This is the storage shelf of a parts washer's stand, and the only tie between its four legs below the tank. The legs are upright 2 mm steel angles whose outer corners form a rectangle of 990 x 384 mm; their bends have a 2 mm inside radius. Each leg face has one 7 mm hole for an M6 screw, 38.5 mm from the outer corner and 266 mm above the ground, with its nut on the inside. The storage surface must lie 279 mm up, to leave room for a pail. It carries 30 kg in a workshop where cleaner drips on it; yearly need 3,000.

A tray turned upside down gives both the flat surface and the flanges that tie the legs. It is 986 x 380 mm, to fit inside the leg faces, laser-cut and bent from 1.2 mm DC01, then powder-coated.

The eight 7 mm holes lie 13 mm below the surface, in flanges 23 mm deep at the corners. Each corner is cut open by 3 mm to clear the bend in the leg.

Along the middle the long flanges deepen to 26 mm and turn in as 15 mm lips. These more than double the stiffness: 300 N spread over 913 mm between screws gives 34 N m, or about 27 MPa at the lips. The lips stop 70 mm from each end, so a spanner reaches the nuts.

The flat floor has no rib and may dish by about 6 mm under full load, which stored goods tolerate.

CAD program (OpenSCAD, mm):

```openscad
// Lower shelf, drawn upside down: the storage surface is z = 0, and the flanges rise from it.

$fn = 96;

THIN = 1.2;
THICK = 2;
RELIEF = 2.5 * THIN;
M6_CLEAR = 7;
STAND_L = 990;
STAND_W = 384;
LEG_FACE = 77;
SHELF_H = 26;
BRACKET_FACE = 72;
SHELF_LIP = 15;

length = STAND_L - 2 * THICK;
width = STAND_W - 2 * THICK;
span = STAND_L - 2 * BRACKET_FACE;
eps = 0.01;

// Rectangle that stands on y = 0, with its two lower corners rounded; its depth is at least 2 * r.
module trough(width, depth, r) {
    hull() {
        for (s = [-1, 1])
            translate([s * (width / 2 - r), r]) circle(r);
        translate([-width / 2, r]) square([width, depth - r]);
    }
}

// U section that stands on its web, by its outside sizes.
module channel(width, depth, t = THIN) {
    difference() {
        trough(width, depth, 2 * t);
        translate([0, t]) trough(width - 2 * t, depth, t);
    }
}

// Tray of four flanges with open corners, which clear the legs' bends.
module pan(length, width, depth) {
    rotate([90, 0, 90])
        linear_extrude(length - 2 * RELIEF, center = true)
            channel(width, depth);
    rotate([90, 0, 0])
        linear_extrude(width - 2 * RELIEF, center = true)
            channel(length, depth);
}

// Section of the two lips, which turn inwards at the top of the long flanges and overlap them.
module return_lips() {
    translate([0, SHELF_H]) mirror([0, 1]) difference() {
        channel(width, 2 * RELIEF);
        translate([SHELF_LIP - width / 2, -eps])
            square([width - 2 * SHELF_LIP, THIN + 2 * eps]);
    }
}

// Screw holes in the two outer faces of each corner.
module screw_holes() {
    for (x = [-1, 1], y = [-1, 1]) {
        translate([x * (STAND_L - LEG_FACE) / 2, y * width / 2, SHELF_H / 2])
            rotate([90, 0, 0])
                cylinder(h = 2 * THICK, d = M6_CLEAR, center = true);
        translate([x * length / 2, y * (STAND_W - LEG_FACE) / 2, SHELF_H / 2])
            rotate([0, 90, 0])
                cylinder(h = 2 * THICK, d = M6_CLEAR, center = true);
    }
}

difference() {
    union() {
        pan(length, width, SHELF_H - RELIEF);
        // return lips stiffen the long flanges
        rotate([90, 0, 90])
            linear_extrude(span, center = true)
                return_lips();
    }
    screw_holes();
}
```
